The hub couples a mower's wheel to its gearbox shaft, and comes off for service. Distances are along the shaft from the gearbox's mounting face.

The gearbox's nose ends at 83. The shaft has a 1:10 taper from 24 mm at that point to its end at 131, with a 6 x 6 key 32 long, then an M12 thread. A washer, 30 across and 6 thick, and a nut at 80 N m hold the hub. The wheel's disc is 4 mm thick, with its inner face at 133. It has a 48.5 mm centre hole and four 9 mm holes on a 78 circle. Four M6 nuts stand on that inner face on a 114 circle, 10 across flats. Peak torque is 105 N m, and the wheel load 650 N. Mud and wet grass. 1,200 a year.

A taper takes up all play, which a driven wheel that keeps reversing would soon hammer loose on a plain bore. The nut's 80 N m pulls with about 33 kN. With a friction of 0.12 the taper then holds some 250 N m, more than twice the peak, and the key is a second path.

All faces are round, so I turn it from C45, then drill, tap and broach. The 98 mm flange clears the M6 nuts by about 2 mm, and is 9 mm thick to give the M8 threads their depth. A 48 mm nose centres the wheel, so the bolts needn't.

The washer sits in a 34 mm recess at 135, 4 mm beyond the taper's end, so it always presses on the hub and never on the shaft. The barrel starts at 85, which leaves 2 mm to the gearbox.

CAD program (CadQuery, mm):

```python
"""Wheel hub."""

import cadquery as cq

TRACK = 750
DECK_NARROW = 234
BRACKET_T = 6
BRACKET_Y = DECK_NARROW + BRACKET_T
COVER_NOSE = 83
SEAL_BORE = 24
SLIP = 0.04
HUB_KEY = (6, 6, 32, 3.5, 2.8)
HUB_KEY_D = 22
HUB_Z = 85
AXLE_END = 158
TAPER = 1 / 10
RIM_Z = TRACK / 2 - BRACKET_Y
HUB_BARREL_D, HUB_FLANGE_D, HUB_FLANGE_T, HUB_NOSE_D, HUB_NOSE, HUB_RECESS_D, HUB_RECESS = 40, 98, 9, 48, 8, 34, 6
HUB_PCD = 78
WHEEL_BOLTS = 4
RIM_T = 2
HUB_FACE = RIM_Z - RIM_T


def keyway(bore, key):
    """The section of a hub's keyway, on +x."""
    half, floor = (key[0] + SLIP) / 2, bore / 2 + key[4]
    return cq.Workplane("XY").polyline([(0, -half), (floor, -half), (floor, half), (0, half)]).close()


def turned(profile):
    """The half section of a round piece from (diameter, z) corners."""
    return cq.Workplane("XZ").polyline([(d / 2, z) for d, z in profile]).close()


def taper_d(z):
    """The diameter of the hub's seat, which begins at the cover's nose."""
    return SEAL_BORE - TAPER * (z - COVER_NOSE)


def wheel_hub_profile():
    back, nose = HUB_FACE - HUB_FLANGE_T, HUB_FACE + HUB_NOSE
    return [(taper_d(HUB_Z) + 1, HUB_Z), (HUB_BARREL_D - 2, HUB_Z), (HUB_BARREL_D, HUB_Z + 1), (HUB_BARREL_D, back - 4), (HUB_BARREL_D + 8, back), (HUB_FLANGE_D, back), (HUB_FLANGE_D, HUB_FACE),
            (HUB_NOSE_D, HUB_FACE), (HUB_NOSE_D, nose - 1), (HUB_NOSE_D - 2, nose), (HUB_RECESS_D + 2, nose), (HUB_RECESS_D, nose - 1), (HUB_RECESS_D, nose - HUB_RECESS),
            (taper_d(nose - HUB_RECESS), nose - HUB_RECESS), (taper_d(HUB_Z + 0.5), HUB_Z + 0.5)]


hub = turned(wheel_hub_profile()).revolve(360, (0, 0, 0), (0, 1, 0))
hub = hub.cut(keyway(HUB_KEY_D, HUB_KEY).extrude(AXLE_END))
hub = (
    hub.copyWorkplane(cq.Workplane("XY", origin=(0, 0, HUB_FACE)))
    .polarArray(HUB_PCD / 2, 0, 360, WHEEL_BOLTS)
    .hole(8)
)

result = hub
```
